- Gives one M6 screw a thread in the wall of a vacuum vessel; the screws hold a lifting head's handles.
- The vessel is a steel tube, 125 mm outside with a 4 mm wall, drilled 12 mm at this place.
- Measured from the tube's axis, the screw comes in radially and its tip reaches 53 mm. The handle's collar must seat on the tube itself, at 62.5 mm.
- A filter of 52 mm diameter stands on the axis inside.
- Load: the screw's tightening pull, plus about 1.5 kN across it when someone leans on a handle.
- −0.7 bar inside, and no leak through the thread.
- 180 a year.

A 4 mm wall is too thin for an M6 thread that is tightened hard, and a through thread would leak. So the boss is a blind nut, turned from 16 mm bright bar in S235 to weld to the tube.

It goes in from inside. An 11.8 mm spigot fills the 12 mm hole, and the 16 mm shoulder behind it cannot follow, so the screw pulls steel against steel and the weld mainly seals. The shoulder's edge meets the curved bore 58 mm from the axis. With a 4 mm spigot, the outer face then ends about 0.5 mm below the tube's surface, and the collar seats on the tube.

The boss is 17 mm long. It has 11 mm of thread, of which the screw uses nearly 9, and about 2.6 mm of solid end beyond the drill point. The thread is cut after welding, so heat and spatter cannot spoil it.

The model, in CadQuery:

```python
"""Collar boss. z = 0 is the spigot's outer face, 61.95 mm from the tube's axis; +z points away from the axis."""

import math
import cadquery as cq

M6 = (6, 1)
M8 = (8, 1.25)
G38 = (16.662, 1.337)
G34 = (26.441, 1.814)
LEAD = 0.5  # lead-in chamfer of seats and pilots
BODY_WALL = 4
BOSS_D, BOSS_PILOT_D, BOSS_PILOT_H, BOSS_L, BOSS_THREAD_L, BOSS_DRILL_L = 16, 11.8, BODY_WALL, 17, 11, 13.5  # blind, to keep the vacuum
SPINDLE_BORE = 24.5


def half_section(points):
    """The outline (radius, height) of a round piece."""
    return cq.Workplane("XZ").polyline(points).close()


def point_length(d):
    """Length of a 140 degree drill point."""
    return d / 2 * math.tan(math.radians(20))


def blind_hole(d, depth, thread=None, thread_l=0):
    """A drilled hole along -z, tapped over its first thread_l."""
    mouth = [(thread[0] / 2, 0), (thread[0] / 2, -thread_l), (d / 2, -thread_l)] if thread else [(d / 2, 0)]
    outline = half_section([(0, 0), *mouth, (d / 2, -depth), (0, -depth - point_length(d))])
    return outline.revolve(360, (0, 0), (0, 1))


def tap_drill(thread):
    return {M8: 6.8, G38: 15.25, G34: SPINDLE_BORE}.get(thread, thread[0] - thread[1])


boss = (
    cq.Workplane("XY")
    .circle(BOSS_PILOT_D / 2)
    .extrude(-BOSS_PILOT_H)
    .faces("<Z")
    .workplane()
    .circle(BOSS_D / 2)
    .extrude(BOSS_L - BOSS_PILOT_H)
    .faces(">Z")
    .edges()
    .chamfer(LEAD)
    .cut(blind_hole(tap_drill(M6), BOSS_DRILL_L, M6, BOSS_THREAD_L))
)

result = boss
```
